Bare nylon jaws would let a wet tin slip, so each needs a gripping face. Datum: the jaw's pivot, jaw open; x back, y away from the pole's axis, in mm. The jaw's seat is a curve through (−93, 19.5), (−72, 22.5), (−57, 25.5), (−42, 28.5), (−32, 27), (−22, 21) and (−7.5, 4), and the finger is up to 26 wide. Two slots behind the seat, centred 3.2 either side of the middle, are 3.2 wide at the pivot end, widen toward the tip by 0.6° a side and are yours to use. From the pivot end they run forward and toward the pole's axis, at 20° to x. Their floor is a curve through (−82, 20), (−70, 23.5), (−55, 27.5), (−38, 31), (−20, 29), (−8, 21.5) and (3.5, 9).

The jaw shuts by 28°. The two faces must then meet on the axis, at y −28, right up to an edge 86.5 ahead of the pivot, so that they can pick up a coin. They must also hold cans and bottles. An 8 N item should stay put at 8 N of grip from each side, and a hard squeeze gives 60 N. 400,000 a year.

Holding 8 N with 8 N on each side takes a friction of 0.5, which calls for a soft rubbery face. I use a TPE of a grade that bonds to nylon and mould it over the jaw.

The bond isn't left to work alone. Two ribs fill the jaw's slots, so a sideways drag has to shear them before the face can shift.

The gripping face is dished across its width, by up to 6.5 mm in the middle of the jaw. A can or bottle then rests on the two soft lips instead of on one line. Toward the tip the dish runs out, and the face is cut flat on the plane where the jaws meet. That gives the coin a straight edge across the tip. The end face falls back from that edge by 5° when the jaws are shut, which keeps the rest of the end off the floor.

CAD program (CadQuery, mm):

```python
"""Jaw lining."""

from math import cos, radians, sin, sqrt, tan
import cadquery as cq

DRAFT, RIB_DRAFT = 1, 0.6
SLOPE = tan(radians(DRAFT))
RIB_SLOPE = tan(radians(RIB_DRAFT))
HEAD_H = 20
PIVOT_Y = 28
EAR_R = 6
FINGER = [(-91, 16, 23.5, 3.5, -0.5), (-85, 14.5, 24.5, 9, -0.5), (-77, 14.5, 26, 12, 2), (-68, 15.5, 27.5, 13, 5),
          (-58, 17, 30, 13, 6.5), (-48, 19, 33, 12.5, 6.5), (-38, 19.5, 34.5, 12, 6.5), (-28, 17.5, 35, 11.5, 5.5),
          (-18, 12, 32.5, 11, 2.5), (-9, 4, 27, 11, -0.5), (0, 1.5, 19, 10.5, -1), (9, 2, 7.5, 10, -1)]
BOW_SIDE = [(1, 0), (1, 0.28), (0.952534, 0.449224), (0.890389, 0.582473),
            (0.813879, 0.680059), (0.72973, 0.756757)]  # poles, in half widths and heights of the bow
BOW_PEAK = 1.6  # the top of the bow is clear of the lining
TIP_REACH, TIP_RELIEF = 86.5, 5  # of the shut jaws: their ends fall back by this angle from where the linings meet
BOND = [(-93, 19.5), (-72, 22.5), (-57, 25.5), (-42, 28.5), (-32, 27), (-22, 21), (-7.5, 4)]  # where the lining meets the jaw
KEY_FLOOR = [(-82, 20), (-70, 23.5), (-55, 27.5), (-38, 31), (-20, 29), (-8, 21.5), (3.5, 9)]  # slots that key the lining
KEY_Z, KEY_W, KEY_ANGLE = 3.2, 3.2, 20
JAW_SWING = 28


def turned(x, y, angle):
    """A point or direction in the XY plane, turned about the origin."""
    c, s = cos(radians(angle)), sin(radians(angle))
    return x * c - y * s, x * s + y * c


def arch(sketch, half, base, height):
    """A bow from -half to half: two rounded sides, and a peak between them."""
    left = [(-half * z, base + height * y) for z, y in BOW_SIDE]
    right = [(-z, y) for z, y in left[::-1]]
    peak = (0, base + height * BOW_PEAK)
    return sketch.bezier(left).bezier([left[-1]] + [peak] * 4 + [right[0]]).bezier(right)


def beside(curve):
    """All that lies on the gripping side of a curve along the jaw."""
    (x0, y0), (x1, y1) = curve[0], curve[-1]
    dx0, dy0 = turned(-150, 0, KEY_ANGLE)
    dx1, dy1 = turned(-150, 0, KEY_ANGLE + 2 * DRAFT)
    return (
        cq.Workplane("XY")
        .moveTo(x0, y0)
        .spline(curve[1:], includeCurrent=True)
        .lineTo(x1 + dx1, y1 + dy1)
        .lineTo(x0 + dx0, y0 + dy0)
        .close()
        .extrude(HEAD_H, both=True)
    )


def lining_room():
    """Two tapered slots in the jaw, and all in front of its face."""
    reach = -BOND[0][0]
    x, y = turned(1, 0, KEY_ANGLE)
    plane = cq.Plane(origin=(-reach * x, -reach * y, 0), xDir=(-y, x, 0), normal=(x, y, 0))
    return (
        cq.Workplane(plane)
        .pushPoints([(0, KEY_Z), (0, -KEY_Z)])
        .rect(2 * reach, KEY_W + 2 * reach * RIB_SLOPE)
        .extrude(reach + 2 * EAR_R, taper=RIB_DRAFT)
        .intersect(beside(KEY_FLOOR))
        .union(beside(BOND))
    )


def ahead(origin, normal):
    """All that lies on the side of a plane to which its normal points."""
    return cq.Workplane(cq.Plane(origin=origin, normal=normal)).rect(400, 400).extrude(200)


def lined_jaw():
    """The finger of the jaw and its lining as one body."""
    sections = []
    for x, rim, back, half, hollow in FINGER:
        lip, face = half * 5 / 6, rim - half / 6
        flank = [(lip, face), (0.7 * lip, face), (lip, face + 1.6 * hollow)]
        bend = half / 6 * sqrt(0.5)
        sketch = arch(cq.Workplane("ZY", origin=(x, 0, 0)), half, rim, back - rim)
        sketch = (
            sketch.threePointArc((lip + bend, rim - bend), (lip, face))
            .bezier(flank + [(-z, y) for z, y in flank[::-1]])
            .threePointArc((-lip - bend, rim - bend), (-half, rim))
        )
        sections.append(sketch.wire().val())
    jaw = cq.Workplane(obj=cq.Solid.makeLoft(sections))

    # the linings meet flat on the pole's axis, right up to the foremost edge
    tip = (*turned(-TIP_REACH, -PIVOT_Y, -JAW_SWING), 0)
    jaw = jaw.intersect(ahead(tip, (*turned(0, 1, -JAW_SWING), 0)))
    for side in (1, -1):  # end face
        jaw = jaw.intersect(ahead(tip, (*turned(1, 0, -JAW_SWING - TIP_RELIEF), -side * SLOPE)))
    return jaw


result = lined_jaw().intersect(lining_room())
```
